- Closes the side of a drone's electronics bay against grass and knocks.
- It must come off and go back by hand, many times, to free a USB socket behind it.
- It stands on the deck (z = 0) and holds onto two round posts, 5 mm across and 22 mm high, at (±25.3, 16); y points outward.
- The circuit boards reach y = 22, and looped signal wires y = 24.5. Screw heads begin at y = 30.
- A cable tie 2.5 mm wide goes round one post, under the plate that caps it.
- The bay has two such openings, the second being the first turned by 180°.
- 6,000 a year.

Repeated clipping by hand calls for a rubbery material, so the cover is moulded in TPU. The shape has no left or right, so turning it round serves the other opening and one mould makes both.

Each end is a sleeve, 8 mm outside and 4.8 mm inside, which stretches over the 5 mm post and stays tight. The sleeve is open toward the boards. Its throat is 3.8 mm, so it must spread by 1.2 mm to let the post through. The lips flare to 4.65 mm at the sleeve's outside. That is 0.35 mm less than the post, but the post is round, so it settles between the lips and wedges them apart.

Between the sleeves a 1.6 mm wall bulges out to y = 27. That leaves about 0.9 mm over the wires and 3 mm to the screw heads. The cover is 17.7 mm high, so 4.3 mm of post stays free for the cable tie.

It is open above and below and leaves the mould along y. The bores are undercuts, 4.8 mm wide behind a throat of 3.8 mm, so the lips must spring over their cores by 0.5 mm a side as the cover is pushed off, which TPU allows. The top and bottom edges have 1° of draft from the posts' centre line outward, and the inner flanks that meet the mould's shut-off lean 3°. The sleeves' ends on the boards' side have no draft, but they are only 3.3 mm deep.

The model, in build123d:

```python
"""Side cover. The right-hand cover as it stands on the main plate; moulded along y. It unclips by hand to free the USB socket."""

import math
from build123d import *

UP = (Align.CENTER, Align.CENTER, Align.MIN)


def sin(degrees):
    return math.sin(math.radians(degrees))


def cos(degrees):
    return math.cos(math.radians(degrees))


def tan(degrees):
    return math.tan(math.radians(degrees))


MID_POST = (25.3, 16)
SLEEVE_D, SLEEVE_BORE = 8, 4.8  # the sleeves stretch over the standoffs
CLIP_THROAT, CLIP_MOUTH = 3.8, 5.4  # the sleeves are open toward the boards; the mouth is measured at the sleeve's tangent, and the round outside cuts it to 4.65
COVER_Y, COVER_X, COVER_FOOT_X, COVER_KNEE, COVER_H, COVER_WALL = 27, 19.3, 16, 6.5, 17.7, 1.6
COVER_FLANK = 7  # depth of the room's straight flanks
DRAFT, SHUT_OFF = 1, 3  # faces that run out onto a mould's shut-off lean more


def outline(corners, plane=Plane.XY):
    """A flat face through corners (x, y, radius)."""
    with BuildSketch(plane) as sketch:
        with BuildLine():
            FilletPolyline([c[:2] for c in corners], radius=[c[2] if len(c) > 2 else 0 for c in corners], close=True)
        make_face()
    return sketch.sketch


def cover_bulge(inset):
    """The cover's outer body, or with an inset the room inside it."""
    x, y = MID_POST
    shoulder = (x + SLEEVE_D / 2 * cos(45), y + SLEEVE_D / 2 * sin(45))
    if inset:
        half = [(x - SLEEVE_D / 2, y - 1), (x - SLEEVE_D / 2, y), (x - SLEEVE_D / 2 - COVER_FLANK * tan(SHUT_OFF), y + COVER_FLANK), (COVER_X - 0.7, COVER_Y - inset)]
    else:
        half = [(x, y), shoulder, (COVER_X, COVER_Y)]
    with BuildPart() as bulge:
        extrude(outline(half + [(-a, b) for a, b in reversed(half)], Plane.XY.offset(-inset)), COVER_H + 2 * inset, dir=(0, 0, 1))
        for side in (1, -1):  # the lower corners are cut back
            knee, foot, root = Vector(side * COVER_X, COVER_Y, COVER_KNEE), Vector(side * COVER_FOOT_X, COVER_Y, 0), Vector(side * shoulder[0], shoulder[1], 0)
            split(bisect_by=Plane(foot, z_dir=(knee - foot).cross(root - foot) * side).offset(-inset), keep=Keep.BOTTOM)
    return bulge.part


def clip_room():
    """A clip's bore, and its throat with the lead-in toward -y."""
    neck = -SLEEVE_BORE / 2
    half = [(CLIP_THROAT / 2, 0), (CLIP_THROAT / 2, neck), (CLIP_MOUTH / 2, -SLEEVE_D / 2)]
    with BuildPart() as room:
        Cylinder(SLEEVE_BORE / 2, COVER_H, align=UP)
        extrude(outline(half + [(-x, y) for x, y in reversed(half)]), COVER_H, dir=(0, 0, 1))
    return room.part


clip = clip_room()
y, fall = MID_POST[1], (COVER_Y + 1 - MID_POST[1]) * tan(DRAFT)
with BuildPart() as cover:
    add(cover_bulge(0))
    add(cover_bulge(COVER_WALL), mode=Mode.SUBTRACT)
    with Locations((MID_POST[0], y), (-MID_POST[0], y)):
        Cylinder(SLEEVE_D / 2, COVER_H, align=UP)
        add(clip, mode=Mode.SUBTRACT)
    edges = [(0, 0), (y, 0), (COVER_Y + 1, fall), (COVER_Y + 1, COVER_H - fall), (y, COVER_H), (0, COVER_H)]
    extrude(outline(edges, Plane.YZ), 2 * MID_POST[0], both=True, mode=Mode.INTERSECT)

result = cover.part
```
